Two of these bars tie together the side plates of a bag clip closer, which stand 116 mm apart, and each end is held by two M5 screws 24 mm apart. One bar also carries a pressed-in 12 mm pivot pin, 19.5 mm left of the middle, which loads it with about 240 N sideways and 10 N·m of tilt; the other takes two M6 earth screws, 2 and 28 mm right of the middle. The same piece should serve both places, in a dry room, and 300 are needed a year.

One drawing for both places means that every bar carries both sets of holes; the unused ones do no harm. I mill it from 6061 aluminium flat bar, 116 × 40 × 12 mm, and anodise it with holes and threads left bare, so the earth screws make contact.

The 12 mm thickness gives the pin a seat as long as its diameter, and leaves 3.5 mm beside the M5 threads in the ends. Those threads are 10 mm deep, two diameters, because aluminium threads are the weak side of the joint.

The 40 mm width leaves 8 mm from each end screw's centre to the bar's edge. Where the pin's hole cuts it, 28 mm of width remains. Even if that section took the whole tilt, it would see 10,000 / (28 × 12² / 6) = 15 MPa. The pin's hole is reamed to 12 mm for the press fit.

The part in FreeCAD (millimetres):

```python
"""Crossbar."""

import FreeCAD as App
import Part
from FreeCAD import Vector

PITCH = {3: 0.5, 4: 0.7, 5: 0.8, 6: 1, 8: 1.25, 10: 1.5, 12: 1.75, 16: 2}
PLATE = 12
WIDTH = 140
INSIDE = WIDTH - 2 * PLATE
BAR_W, BAR_PITCH = 40, 24
CLIP_X = 43
PIVOT_D = 12
BREAKER_T = 6
ARM_W = 16
BREAKER_X = CLIP_X - 0.5 - BREAKER_T
ARM = (BREAKER_X + BREAKER_T + ARM_W / 2, 112)
EARTH_XS = (72, 98)


def _drill(body, end, m, depth):
    for d, deep in ((m, depth), (m - PITCH[m], depth + 3 * PITCH[m])):
        for y in (-BAR_PITCH / 2, BAR_PITCH / 2):
            start = Vector(end * INSIDE / 2, y, 0)
            body = body.cut(Part.makeCylinder(d / 2, deep, start, Vector(-end, 0, 0)))
    return body


bar = Part.makeBox(INSIDE, BAR_W, PLATE, Vector(-INSIDE / 2, -BAR_W / 2, -PLATE / 2))
# the arm's pivot in one bar, the earth screws in the other
for x, d in [(ARM[0], PIVOT_D)] + [(x, 6) for x in EARTH_XS]:
    bar = bar.cut(Part.makeCylinder(d / 2, PLATE + 2, Vector(x - WIDTH / 2, 0, -PLATE / 2 - 1)))
for end in (-1, 1):
    bar = _drill(bar, end, 5, 10)

result = bar
Part.show(result)
```
